- Sets the preload between a reducer's two main bearings.
- Sits on a 127.02 mm seat, between a flange shoulder and a bearing inner ring.
- Inner ring: 127 mm bore, 136 mm outside at this face. Shoulder: 140 mm outside, with a ground corner at the seat.
- Space between them: nominally 1.5 mm, matched to each reducer.
- Three 3 mm push pins on a 133 mm circle come through the shoulder and must be able to drive this part and the ring off together.
- Thrust 8,820 N, no rotation between the faces.
- One for each reducer: 5,000 a year.

This is a ring whose only precise size is its thickness. It is cut from C45 sheet, hardened so that the push pins do not dent it, and ground to the measured gap, nominally 1.5 mm.

The bore is 128 mm, about 0.5 mm clear of the seat all round. That alone does not keep it off the ground corner: nothing centres the ring, so it may slip 0.49 mm aside until it meets the seat, where a sharp bore edge would ride up on the corner and tilt the bearing. Both bore edges therefore have a chamfer, 0.5 mm after grinding, which clears the corner wherever the ring lies and whichever way round it is fitted.

At 136 mm outside it matches the inner ring's face and covers the push pins, which reach out to 136 mm: fully when it lies central, and all but 0.49 mm of their 3 mm when it lies against the seat. They therefore press on the spacer, and the spacer presses evenly on the ring.

The thrust gives only 8,820/1,457 mm² = 6.1 MPa on the face that the chamfers leave, so the narrow ring is enough.

The part in OpenSCAD (millimetres):

```openscad
// Preload spacer.

$fn = 256;

EDGE = 0.5;  // chamfer of the inner ring, and of the spacer's bore
MAIN_BORE = 127;
SPACER_T = 1.5;  // sets the main bearings' preload, and comes off with the hold flange
SPACER_OD = 136;
SPACER_BORE = MAIN_BORE + 2 * EDGE;  // its chamfers clear the ground corner of the seat wherever the spacer lies

module half_section(bore, outside, width) {
    polygon([
        [bore / 2 + EDGE, 0],
        [outside / 2, 0],
        [outside / 2, width],
        [bore / 2 + EDGE, width],
        [bore / 2, width - EDGE],
        [bore / 2, EDGE],
    ]);
}

rotate_extrude()
    half_section(SPACER_BORE, SPACER_OD, SPACER_T);
```
